Background: a 50 Hz autotransformer has two horizontal limbs, one above the other, each inside a coil. Two upright yokes close the magnetic circuit. This part is a limb. Datum: its middle.

- The coil's former is 129.6 long. Its bore narrows to 50.4 high and 56.4 deep in the middle, and the limb is slid in from one end.
- The yokes' centrelines stand 180 apart. They are 50 wide and 56 deep, and must join the limb with as little air gap as possible.
- Bolts in insulating sleeves of 8 mm pass from front to back where the centrelines cross, at 90 either side of the datum. Steel clamps press the corners together.
- Flux corresponds to 0.98 V a turn; keep it under 1.7 T and the loss low.
- Load: 780 N downward on the lower limb when the unit is set down hard.
- 6,000 a year.

Flux runs lengthwise through a limb, so grain-oriented steel suits it if the grain lies that way too. I use straight strips, 0.35 thick and 50 wide, sheared to length and pierced from slit coil. They need no shaped die and leave little scrap.

A stack of 56 fills the bore. Over the gross section the flux density is 0.98 / (4.44 x 50 x 0.0028) = 1.58 T, or about 1.65 T in the steel, under the 1.7 allowed.

Each strip is 180 long, which is the distance between the yokes' centrelines. Eight packets, 7 mm each, are shifted by 25 to one side and the other in turn. A packet therefore runs right through one corner and stops short of the next, where the yoke's packet runs through. The joints overlap instead of forming one air gap, and the clamped corners interlock to carry the load.

Each strip has one 8.5 hole, 25 from its end, which clears the 8 mm sleeve.

The part in CadQuery (millimetres):

```python
"""Core. The limb inside a coil. Origin: its middle; x runs along the limb, y is its height and z its depth."""

import cadquery as cq

LIMB = 50
STACK = 56
WINDOW_L = 130
PACKETS = 8
CORE_HOLE = 8.5
window = WINDOW_L

packet = STACK / PACKETS
strips = cq.Workplane("XY")
for k in range(PACKETS):
    strip = (
        cq.Workplane("XY", origin=((-1) ** k * LIMB / 2, 0, k * packet - STACK / 2))
        .box(window + LIMB, LIMB, packet, centered=(True, True, False))
    )
    strips = strips.union(strip)

holes = (
    cq.Workplane("XY")
    .rarray(window + LIMB, 1, 2, 1)
    .circle(CORE_HOLE / 2)
    .extrude(STACK, both=True)
)

result = strips.cut(holes)
```
